- Two of these hold the counterweights of a glazing robot, one stack on each side of its hollow column.
- Datum: the column's middle. Its outer faces lie at 65 mm each way, and the bar passes through 30.3 mm holes in them.
- Each stack is nominally 260 mm of loose steel plates with 31 mm holes. With coating and rolling tolerance it may be 6 mm thinner or 19 mm thicker.
- The bar must clamp both stacks against the column whatever their thickness.
- Room: 70 mm beyond each nominal stack, to stay within the machine's width.
- Load: the worse-placed bar carries 310 kg a side, centred 130 mm out from the column, with jolts from travel.
- Outdoors.
- 300 a year.

One straight bar through everything lets the two stacks pull against each other, so the clamping only squeezes the column. Bright C45 bar of 30 mm fits the holes as it comes and needs turning only at its ends. Bare, it would rust outdoors, so it is zinc plated once threaded; 8 µm of zinc adds only 0.016 mm to its diameter, and it still slides through the 30.3 mm holes.

If friction between the plates is ignored, the bar is a cantilever: 310 x 9.81 x 130 = 395 N·m. Over a 30 mm round that is 149 MPa, which leaves a reserve for jolts.

The stack's scatter sets the ends. The bar is 754 mm long, so it stands 52 mm past each nominal stack. A 4 mm washer and a 25.6 mm nut still fit fully on a stack that is 19 mm over. The M30 thread runs 62 mm in from each end, starting 10 mm inside the nominal stack, so the nut also tightens on one that is 6 mm under. Chamfers of 2.5 mm start the nuts.

The model, in CadQuery:

```python
"""Tie bar."""

import cadquery as cq

PLATE = 12
THICK = 20
COLUMN_X = 53  # inside of the cheeks
COLUMN_OUT = COLUMN_X + PLATE
TIE_BAR_D = 30
WEIGHTS = 13  # plates a side
WEIGHT_X = COLUMN_OUT + WEIGHTS * THICK
TIE_BAR_X = WEIGHT_X + 52

result = (
    cq.Workplane("XY")
    .circle(TIE_BAR_D / 2)
    .extrude(TIE_BAR_X, both=True)
    .faces("|Z")
    .edges()
    .chamfer(2.5)
)
```
